A robot's gripping tool hangs on a bracket made of two cross plates joined by two sides. This is one side. Distances run from the first cross plate's face, outward; heights from the bracket's middle.

- First cross plate: 100 mm high. Two M4 screws come through it at heights ±41 mm, 4 mm outside this part's inner face.
- Second cross plate: 12 mm thick, from 131 to 143 mm, 100 mm high. Its edge touches the inner face and has M4 threads at 137 mm, heights ±25 mm, 9.5 deep.
- A moving slide passes 18 mm outside the inner face; nothing may stick out toward it.
- The two sides together carry 93 N, 200 mm out from the robot's flange. When the tool is rolled over, this load sits up to 190 mm aside and twists the bracket with 18 N m.
- Mass: 120 g at most, since every gram comes off the payload.
- 1000 a year.

A solid plate of 143 × 100 × 8 mm in aluminium would weigh 309 g, so most of it has to go. I mill it from 6061-T6 plate and anodise it.

The 8 mm thickness puts the end screws in the middle of the edge, with threads 9 mm deep. At the other end two counterbores sink the M4 heads, so the outside stays flat where the slide passes.

A window of 119 × 62 mm with 7 mm corners leaves two rails, 19 mm high and far apart, where they resist bending best. Each rail is then pocketed from the inner side, 90 × 14 mm and 6.5 deep. That leaves a 1.5 mm skin and 2.5 mm edges, with 5 mm corner radii for the end mill. The result is about 105 g.

The pockets stop short of the rails' ends. Twist bends the rails most where they join the cross pieces, so they stay solid there. I estimate at most 92 MPa when rolled over, against a yield of about 275; to be tested.

The model, in CadQuery:

```python
"""Near side plate. x runs outward from the robot's flange, so the first cross plate's outer face lies at x = 9;
y is the height, and z = 0 the inner face. The far side plate also passes two long screws and carries two clips."""

import cadquery as cq

PITCH = {3: 0.5, 4: 0.7, 5: 0.8, 6: 1.0}
CLEARANCE = {3: 3.4, 4: 4.5, 5: 5.5, 6: 6.6}
COUNTERBORE = {3: 6, 4: 7.5, 5: 9, 6: 11}
RIB, SKIN, POCKET_R = 2.5, 1.5, 5  # wall, floor and corner of the pockets that keep the tool under 6 kg
BRACKET_H = 100
BRACKET_END = 152
FLANGE_PLATE, SIDE_PLATE, CARRIAGE_PLATE = 9, 8, 12
SIDE_SCREW_X, SIDE_SCREW_Z, END_SCREW_Z = BRACKET_END - CARRIAGE_PLATE / 2, 25, 41
WINDOW_X, WINDOW_L, WINDOW_H, WINDOW_R = 78.5, 119, 62, 7
RAIL_POCKET = 90  # its length: the rails stay solid at their ends, where the tool's twist bends them most

window = (
    cq.Workplane("XY")
    .center(WINDOW_X, 0)
    .rect(WINDOW_L, WINDOW_H)
    .extrude(SIDE_PLATE)
    .edges("|Z")
    .fillet(WINDOW_R)
)

rail_y = (BRACKET_H + WINDOW_H) / 4
pockets = (
    cq.Workplane("XY")
    .pushPoints([(WINDOW_X, -rail_y), (WINDOW_X, rail_y)])
    .rect(RAIL_POCKET, (BRACKET_H - WINDOW_H) / 2 - 2 * RIB)
    .extrude(SIDE_PLATE - SKIN)
    .edges("|Z")
    .fillet(POCKET_R)
)

plate = (
    cq.Workplane("XY")
    .center((FLANGE_PLATE + BRACKET_END) / 2, 0)
    .rect(BRACKET_END - FLANGE_PLATE, BRACKET_H)
    .extrude(SIDE_PLATE)
    .cut(window)
)
plate = (
    plate.faces(">Z")
    .workplane(origin=(0, 0, SIDE_PLATE))
    .pushPoints([(SIDE_SCREW_X, -SIDE_SCREW_Z), (SIDE_SCREW_X, SIDE_SCREW_Z)])
    .cboreHole(CLEARANCE[4], COUNTERBORE[4], 4 + 0.3)
)
# Blind threads, with their core holes two pitches deeper.
plate = (
    plate.faces("<X")
    .workplane(origin=(FLANGE_PLATE, 0, SIDE_PLATE / 2))
    .pushPoints([(-END_SCREW_Z, 0), (END_SCREW_Z, 0)])
    .cboreHole(4 - PITCH[4], 4, 9, depth=9 + 2 * PITCH[4])
)

result = plate.cut(pockets)
```
